Background: the rear pulley of a rubber track turns freely and is moved back to tension the track. This part carries the pulley and doesn't turn itself.

- Two side plates, each 6 mm thick, stand 44 mm apart. Each has a slot 9.3 mm wide, along which the part must slide.
- In the middle between the plates, the pulley holds two 6001 bearings (12 x 28 x 8 mm) with 16 mm between them.
- One M3 screw in the middle of each plate's thickness pulls the part rearward. The two screws are 50 mm apart.
- Nothing may stand out beyond the plates' outer faces.
- Load: up to 350 N along the slots, which is about twice the track's peak pull.
- Dust and occasional damp. 300 are needed a year.

The part has to slide in the plates, hold the bearings apart and serve as the nut for both screws. One turned piece of 303 stainless does all three.

Its ends are 9 mm in diameter, for the slots, and are tapped M3 right across at a spacing of 50 mm. A screw in each hole also keeps the axle from turning. At 175 N a screw sees 35 MPa.

The bearing seats are 12 mm, with a light press fit. The 15 mm collar between them is 15.9 mm long, 0.1 mm less than the gap between the bearings, so it can't force them apart. Bending at the bearings is 175 x 13 / 170 = 13 MPa.

With a length of 55.6 mm, the axle stays 0.2 mm inside each plate's outer face. It is turned from each end up to the collar.

The part in FreeCAD (millimetres):

```python
"""Idler axle."""

import FreeCAD as App
import Part
from FreeCAD import Vector

EDGE = 0.3  # lead-in on turned edges
RUN = 0.1
RING_TIGHT = 0.01
PULLEY_W = 42
HUB_DEPTH = 5
B6001 = (12, 28, 8)
PLATE_T = 6
TRACK_GAP = 44
AXLE_END_D = 9


def half_section(points):
    """A closed outline of (radius, z), to revolve about z."""
    corners = [Vector(r, 0, z) for r, z in points]
    return Part.Face(Part.makePolygon(corners + corners[:1]))


HUB_END = PULLEY_W - HUB_DEPTH
AXLE_L = TRACK_GAP + 2 * PLATE_T - 0.4
AXLE_CROSS = (PLATE_T / 2 - 0.2, AXLE_L - PLATE_T / 2 + 0.2)
AXLE_COLLAR_D, AXLE_SEAT_L = 15, (AXLE_L - (HUB_END - HUB_DEPTH - 2 * B6001[2]) + RUN) / 2

end, seat = PLATE_T - 0.05, B6001[0] + RING_TIGHT

# One end of the axle, from its face to the collar; the other end mirrors it
lower = [(0, 0)]
for d, begin, stop in [(AXLE_END_D, 0, end), (seat, end, AXLE_SEAT_L)]:
    lower += [(d / 2 - EDGE, begin), (d / 2, begin + EDGE), (d / 2, stop)]
lower += [(AXLE_COLLAR_D / 2 - EDGE, AXLE_SEAT_L), (AXLE_COLLAR_D / 2, AXLE_SEAT_L + EDGE)]
upper = [(r, AXLE_L - z) for r, z in reversed(lower)]

axle = half_section(lower + upper).revolve(Vector(0, 0, 0), Vector(0, 0, 1), 360)
for z in AXLE_CROSS:
    axle = axle.cut(Part.makeCylinder(3 / 2, 2 * AXLE_COLLAR_D, Vector(-AXLE_COLLAR_D, 0, z), Vector(1, 0, 0)))

result = axle
Part.show(result)
```
